Design the swinging carrier of a case latch. It holds a turning hub and a sliding hook, and tips forward 30 degrees to free the lid. y runs up from the lid joint, z forward from the rear of the hub's disc.

- Hub: 11.9 mm journal at y = -4. Its disc, 19 mm across and 1.5 mm thick, turns behind your front wall; an 18 mm washer presses on the front.
- Stop pin: 4 mm, with a 2.5 mm tail, 9 mm below the hub.
- Hook strip: 20 mm wide, z = -0.1 to -1.3, sliding along y.
- Pivot: 1.8 mm wires from both sides at y = -17, z = -2. They are spring legs in 2 mm slots of the bracket, free to move 1.6 mm down and 0.8 mm up.
- Bracket: sides 24 mm apart, floor at z = -8; it must stop you at both ends of the tilt.
- Lid's lip: 13 mm wide, forward to z = -1.8, above y = 3.9.

Pull up to 80 N; stop pin up to 110 N. 20,000 a year, two a case.

The hub needs a front wall, the hook needs rails and the pivot needs two ears, all in line. One channel of 1 mm DC01, bent in a progressive tool and chromed, gives them together.

Inside it is 21 mm wide, 0.5 mm a side more than the hook strip. The side walls turn in behind the strip as 3 mm lips that keep it from falling out. That leaves 15 mm between them, so the lid's 13 mm lip passes with 1 mm a side.

Below the lips the walls run back as ears, each with a 2 mm hole for its pivot wire. An ear ends in an arc of 5.95 mm about the pivot, between two flats 30 degrees apart. It rolls on the bracket's floor and lies flat on it at both ends of the tilt, which saves a separate stop. The forward end hangs on the heel: the floor, nominally 6 mm from the pivot, stands 6.2 mm away once the wire's play of 0.1 mm in the ear and 0.1 mm in the slot is taken up. A heel with a 2 mm flat and a 0.5 mm corner radius would reach only 6.18 mm and slip past. So the flat is 2.5 mm long and the radius 0.2 mm; the heel reaches 6.4 mm. With all the play taken up, it catches about 7 degrees past the 30.

The journal's hole is 12.1 mm. The stop pin's hole is countersunk in front, because its tail must be flush under the washer. Each ear carries 40 N, or 22 MPa under the wire.

The part in FreeCAD (millimetres):

```python
"""Guide."""

import math
import FreeCAD as App
import Part
from FreeCAD import Vector

T = 1  # sheet thickness
FIT = 0.1
PLAY = 0.2
POCKET_W = 53
POCKET_H = 48
DISH_DEEP = 10
FLOOR = T - DISH_DEEP
BEND_R = 0.8
HUB_Y = -4
JOURNAL = 12
STUD = 2.5
TILT = 30
CAM_T, SLIDE_T = 1.5, 1.2  # the cam's back lies at z = 0
STOP_AT = 9
STOP_SINK = 3.6
SLIDE_W = 20
SLIDE_Z = -FIT - SLIDE_T
GUIDE_IN, GUIDE_TOP, GUIDE_END, GUIDE_LIP, LIP_END, RELIEF = SLIDE_W + 1, 8.5, -20, 3, -12, 1.5
GUIDE_FRONT, GUIDE_LIP_Z = CAM_T + T, SLIDE_Z - FIT - PLAY
PIVOT_Y, PIVOT_Z = -17, -2  # the springs' legs are the pivot and float in slots
WIRE = 1.8
HEEL, HEEL_R = 2.5, 0.2  # flat and corner that stop the forward tilt, even with the wire's play taken up


def fillet_at(solid, radius, *points):
    """Fillets the edges whose middles lie nearest to the points."""
    edges = [min(solid.Edges, key=lambda e: e.CenterOfMass.distanceToPoint(p)) for p in points]
    return solid.makeFillet(radius, edges)


def sheet(points, length):
    """Extrudes a profile in x and z from the guide's top towards its end."""
    corners = [Vector(x, GUIDE_TOP, z) for x, z in points]
    return Part.Face(Part.makePolygon(corners + corners[:1])).extrude(Vector(0, -length, 0))


def guide_side():
    """The guide's side, in y and z. Its ear rolls on the bracket and lies flat on it at both ends of the tilt."""
    rear, root = FLOOR + T + FIT / 2, GUIDE_LIP_Z + BEND_R
    radius, tilt = PIVOT_Z - rear, math.radians(TILT)
    left = -POCKET_W / 2

    def roll(angle):
        return (PIVOT_Y - radius * math.sin(angle), PIVOT_Z - radius * math.cos(angle))

    end = roll(tilt)
    heel = (end[0] - HEEL * math.cos(tilt), end[1] + HEEL * math.sin(tilt))
    toe = (LIP_END - RELIEF, rear)
    start = (PIVOT_Y, rear)
    arc = Part.Arc(Vector(left, *start), Vector(left, *roll(tilt / 2)), Vector(left, *end))
    outline = Part.makePolygon([Vector(left, y, z) for y, z in (
        end,
        heel,
        (GUIDE_END, 0),
        (GUIDE_END, GUIDE_FRONT),
        (GUIDE_TOP, GUIDE_FRONT),
        (GUIDE_TOP, root),
        (LIP_END, root),
        (LIP_END, root + T / 2),
        (LIP_END - RELIEF, root + T / 2),
        toe,
        start,
    )])
    side = Part.Face(Part.Wire([arc.toShape()] + outline.Edges)).extrude(Vector(POCKET_W, 0, 0))
    side = fillet_at(side, HEEL_R, Vector(0, *heel))
    side = fillet_at(side, T / 2, Vector(0, *toe))
    pivot = Part.makeCylinder(WIRE / 2 + FIT, POCKET_W, Vector(left, PIVOT_Y, PIVOT_Z), Vector(1, 0, 0))
    return side.cut(pivot)


x_in, x_out = GUIDE_IN / 2, GUIDE_IN / 2 + T
tip = GUIDE_IN / 2 - GUIDE_LIP
bend_out = BEND_R + T

length = GUIDE_TOP + POCKET_H / 2
middle = GUIDE_TOP - length / 2
channel = sheet([
    (-x_out, FLOOR),
    (-x_out, GUIDE_FRONT),
    (x_out, GUIDE_FRONT),
    (x_out, FLOOR),
    (x_in, FLOOR),
    (x_in, GUIDE_FRONT - T),
    (-x_in, GUIDE_FRONT - T),
    (-x_in, FLOOR),
], length)
channel = fillet_at(channel, bend_out, *[Vector(x, middle, GUIDE_FRONT) for x in (-x_out, x_out)])
channel = fillet_at(channel, BEND_R, *[Vector(x, middle, GUIDE_FRONT - T) for x in (-x_in, x_in)])

length = GUIDE_TOP - LIP_END
middle = GUIDE_TOP - length / 2
lip = sheet([
    (x_out, 0),
    (x_out, GUIDE_LIP_Z - T),
    (tip, GUIDE_LIP_Z - T),
    (tip, GUIDE_LIP_Z),
    (x_in, GUIDE_LIP_Z),
    (x_in, 0),
], length)
lip = fillet_at(lip, bend_out, Vector(x_out, middle, GUIDE_LIP_Z - T))
lip = fillet_at(lip, BEND_R, Vector(x_in, middle, GUIDE_LIP_Z))

stop_y = HUB_Y - STOP_AT
journal = Part.makeCylinder((JOURNAL + FIT) / 2, GUIDE_FRONT, Vector(0, HUB_Y, 0))
stud = Part.makeCylinder((STUD + FIT) / 2, GUIDE_FRONT, Vector(0, stop_y, 0))
sink = Part.makeCone(0, STOP_SINK / 2, STOP_SINK / 2, Vector(0, stop_y, GUIDE_FRONT - STOP_SINK / 2))

guide = channel.common(guide_side())
guide = guide.fuse(lip).fuse(lip.mirror(Vector(0, 0, 0), Vector(1, 0, 0))).removeSplitter()
guide = guide.cut(journal).cut(stud).cut(sink).removeSplitter()

result = guide
Part.show(result)
```
